In a grab's jaw, this rib takes the closing cylinder's push and passes it to a cross tube. It also holds one end of a pin for the bar that ties the two jaws together. One shape must serve both jaws; 600 are needed a year.

From the jaw's pivot, u outward and v up, jaw open:
- cylinder pin, 60 mm, at (−104.9, 33.3), with 230 kN on this rib when closed, acting 74° above the u axis
- bar pin, 60 mm, at (77.8, −77.8), with up to 68 kN
- cross tubes, 95 mm at (137, 77) and 60 mm at (463, −3), up to 1% oversize
- blade seat plate from u = 573 to 598, top at v = −277, inner face down to −451; above it a strip against u = 598 up to −243
- the frame's belly plate, which the rib must clear: with the jaw closed, its upper face runs from (47, −201) to (171, −80)

The pins must line up with those in the neighbouring ribs after welding. Expect rubble and grit.

230 kN on a 60 mm pin decides the thickness. At 20 mm, less two 1 mm chamfers, the hole carries 230,000 / (60 × 18) = 213 MPa. Wear steel of 450 HB bears that and resists the rubble too.

The lever's end is a round of 56 mm radius, which leaves 26 mm round the hole. The bar's eye has a radius of 58 mm and merges with the lever into one deep root. Through the eye's hole the rib is about 267 mm deep, and 230 kN × 0.185 m gives about 290 MPa there. From the eye the edge runs up to the arm, so the throat stays open for the load. With the jaw closed, the eye and this edge pass the frame's belly plate with about 8 mm to spare, so neither may grow by more.

The outline is cut by laser. The pin holes are bored in the finished jaw, because welding would pull them out of line. The tube holes have 1.6 mm of play and lie 0.7 mm low, as the rib hangs on the tubes while tacked. Both pin holes are in every lever rib, so one part fits either jaw.

CAD program (build123d, mm):

```python
"""Lever rib."""

import math
from build123d import *

LEAD = 1  # lead-in chamfer of the pin bores
PIVOT_X = 345
SWING = 74  # from open to closed
CRANK = 110  # radius of the cylinder's and the guide bars' pins
LEVER_ANGLE, EYE_ANGLE = 162.4, -45  # the bars put both jaws level at both ends of the swing


def polar(r, angle):
    return r * math.cos(math.radians(angle)), r * math.sin(math.radians(angle))


LEVER, EYE = polar(CRANK, LEVER_ANGLE), polar(CRANK, EYE_ANGLE)
RIB_T = 20
BIG_TUBE = (137, 77)
BIG_TUBE_D = 95
SMALL_TUBE = (463, -3)
SMALL_TUBE_D = 60
TUBE_PLAY, TUBE_HANG = 1.6, 0.7  # hot-finished tube is up to 1% over its size, EN 10297; the ribs hang on it while they are tacked
ROOT_R = 68
LEVER_R = 56
EYE_R = 58
BACK, THROAT = (377, -120, 208), (378, -155, -105)  # centre and radius of the rib's outer and inner bend
HEEL, TOE = (230, -12), (556, -402, 26)  # where the eye's web runs out, and the round at the rib's tip
BLADE_U = 623
BLADE_H = 255
BLADE_T = 25
BLADE_V = -(BLADE_U * math.cos(math.radians(SWING)) + PIVOT_X) / math.sin(math.radians(SWING))  # the edges meet on the centre line
BLADE_TOP, BLADE_BACK = BLADE_V + BLADE_H, BLADE_U - BLADE_T
CARRIER_H, CARRIER_T, CARRIER_RISE, CARRIER_BEVEL = 192, 25, 6, 35
CARRIER_TOP = BLADE_TOP + CARRIER_RISE
STRIP_H = 40
PIN_D = 60


def outline(*rounds):
    """A face bounded by lines that are tangent to the rounds (x, y, radius), taken anticlockwise. A negative radius is hollow, none is a corner."""
    rounds = [(Vector(x, y), r[0] if r else 0) for x, y, *r in rounds]
    normals = []
    for (a, ra), (b, rb) in zip(rounds, rounds[1:] + rounds[:1]):
        normals.append((b - a).normalized().rotate(Axis.Z, -math.degrees(math.acos((ra - rb) / (b - a).length))))
    with BuildSketch() as sketch:
        with BuildLine():
            for k, (centre, r) in enumerate(rounds):
                before, after, (following, rf) = normals[k - 1], normals[k], rounds[(k + 1) % len(rounds)]
                if r:
                    TangentArc(centre + before * r, centre + after * r, tangent=before.rotate(Axis.Z, 90))
                Line(centre + after * r, following + after * rf)
        make_face()
    return sketch.sketch


def rims(part, d):
    """The circular edges of that diameter."""
    return part.edges().filter_by(GeomType.CIRCLE).filter_by(lambda e: abs(e.radius - d / 2) < 1e-4 and e.is_closed)


TUBE_HOLES = [((u, v - TUBE_HANG), d + TUBE_PLAY) for (u, v), d in ((BIG_TUBE, BIG_TUBE_D), (SMALL_TUBE, SMALL_TUBE_D))]
LEVER_BORES = (LEVER, PIN_D), (EYE, PIN_D)
root = [(*BIG_TUBE, ROOT_R), (*LEVER, LEVER_R), (*EYE, EYE_R), HEEL]
bores = LEVER_BORES
windows = ()

seat = BLADE_BACK - CARRIER_T
foot = CARRIER_TOP - CARRIER_H + CARRIER_T * math.tan(math.radians(CARRIER_BEVEL))
with BuildPart() as part:
    extrude(outline((BLADE_BACK, CARRIER_TOP), (BLADE_BACK, BLADE_TOP + STRIP_H), BACK, *root, THROAT, TOE, (seat, foot), (seat, CARRIER_TOP)), amount=RIB_T)
    for centre, d in (*TUBE_HOLES, *windows, *bores):
        with Locations(centre):
            Hole(d / 2)
    for d in {d for _, d in bores}:
        chamfer(rims(part, d), LEAD)

result = part.part
```
